A pair of mitre gears on an underwater slider runs in a case that is open below. Please close that opening so that a diver's fingers stay out, while water and sand can leave.

Datum is the beam end's top centre, X across and Y outward. The case's lower face lies 56 mm below it. The opening spans X 100 to 157.5 and Y −11 to 38.5. The case's outer edges are at X 161 and Y 42, with a 4 mm chamfer at that corner. Its inner side is at X 90, but steps to X 105 where Y is negative. Threads M3 x 7 are at (96, 36) and (154, −22). The lowest gear tooth is 4.8 mm above the face.

There is no load beyond a knock or a push by hand. It must come off for cleaning. Make five a year.

A flat plate is enough, because the lowest tooth already clears the case's face by 4.8 mm. I laser-cut it from 2 mm 5052-H32, a sheet alloy that stands sea water well, and anodise it.

The plate is 70 x 71 mm. It overlaps the opening by 2.5 mm at the outer side and 3.5 mm at the end, and does not stand out past the case's edges at X 161 and Y 42. At the inner side, where the case steps to X 105, a corner of the plate 15 mm wide and 29 mm long stands free. A push of 100 N by hand on its tip acts 13 mm from its root, which is 33 mm long and 2 mm thick: 1330 N mm on 22 mm³ is about 60 MPa, and the sheet yields at about 160 MPa. So it may stay, with its edges deburred. The plate's 6 mm corner radius also keeps it within the chamfered corner.

Two 3.4 mm holes match the M3 threads, which lie at nearly opposite corners, so two screws hold the plate flat and it comes off quickly.

Three 5 mm drain holes sit in a row at Y 15, in line with the gear shaft, at X 118, 130 and 142. They pass water and sand but no finger.

CAD program (CadQuery, mm):

```python
"""Gear guard. Origin at the beam end's top centre, X across and Y outward. It keeps fingers out of the mitre gears, and drains."""

import cadquery as cq

BEAM_W = 200
BEAM_TO = 1060
FLANGE_GAP = 2
GEAR_CASE_FROM = 90
GEAR_CASE_BACK = 42
GEAR_CASE_H = 56
GUARD_T, GUARD_HOLES, GUARD_DRAIN, GUARD_DRAINS = 2, ((96, 36), (154, -22)), 5, (118, 130, 142)  # under the mitre gears
AXLE_OUT = 15
POD_D = 62
POD_X = BEAM_W / 2 + FLANGE_GAP + POD_D / 2
POD_Y = 995
NOSE_STEP = 28
EAR_HALF = 28
CLEAR = {3: 3.4, 4: 4.5, 5: 5.5, 6: 6.6, 8: 8.4, 10: 10.5}

front = POD_Y + NOSE_STEP - BEAM_TO + 8
guard = (
    cq.Workplane("XY", origin=(GEAR_CASE_FROM, front, -GEAR_CASE_H - GUARD_T))
    .box(POD_X + EAR_HALF - 1 - GEAR_CASE_FROM, GEAR_CASE_BACK - front, GUARD_T, centered=False)
    .edges("|Z")
    .fillet(6)
    .faces(">Z")
    .workplane(origin=(0, 0, 0))
    .pushPoints(GUARD_HOLES)
    .hole(CLEAR[3])
    .faces(">Z")
    .workplane(origin=(0, 0, 0))
    .pushPoints([(x, AXLE_OUT) for x in GUARD_DRAINS])
    .hole(GUARD_DRAIN)
)

result = guard
```
